- Separates oil from air at the top of a model car's shock absorber, and makes room for the shaft as it enters.
- Datum: the shock body's mouth, upward positive.
- Body: 16 mm bore; flat rim out to 18.8 mm.
- Screwed cap: its ceiling stops 1 mm above the rim, inside a 20.4 mm recess. An air pocket in the ceiling is 12 mm across and 2.5 mm deep.
- Shaft: 4 mm, stroke up to 38 mm, so 478 mm³ enters. Its end rises to −3.7 mm.
- The joint between cap and body must hold silicone oil.
- The owner fits it by hand and renews it at a rebuild.
- Four per car, 12,000 a year.

The shaft needs 478 mm³, and the cap's pocket holds only π × 6² × 2.5 = 283 mm³. So the part is a shallow cup that hangs into the body and adds about 370 mm³ of air. As oil rises, its floor lifts towards the pocket.

The floor's underside is at −3 mm, 0.7 mm above the highest point of the shaft. The floor is 0.8 mm thick and the walls about 1 mm, thin enough to fold. Rounded corners at the floor spread the bending.

The rim is a flange, 19.2 mm across and 1.2 mm thick. In the 1 mm gap under the cap it is squeezed by 0.2 mm, and so seals the joint without another ring.

It is compression moulded in silicone, which stays soft in the cold and lets the cup peel off its core. Silicone oil slowly swells silicone rubber; I accept that in a part that is renewed at each rebuild.

CAD program (CadQuery, mm):

```python
"""Bladder. The shock body's mouth, the brief's datum, is at z = -10 here."""

import cadquery as cq

# Outline of (radius, z), revolved about z
part = (
    cq.Workplane("XZ")
    .polyline([
        (0, -12.2), (5.6, -12.2), (6.6, -8.9), (9.6, -8.9),
        (9.6, -10.1), (7.4, -10.1), (6.3, -13), (0, -13),
    ])
    .close()
    .revolve(360, (0, 0, 0), (0, 1, 0))
)

# Inner and outer rounding at the bottom
part = part.edges("%CIRCLE").edges(cq.selectors.RadiusNthSelector(0)).fillet(1.2)
part = part.edges("%CIRCLE").edges("<Z").fillet(2)

result = part
```
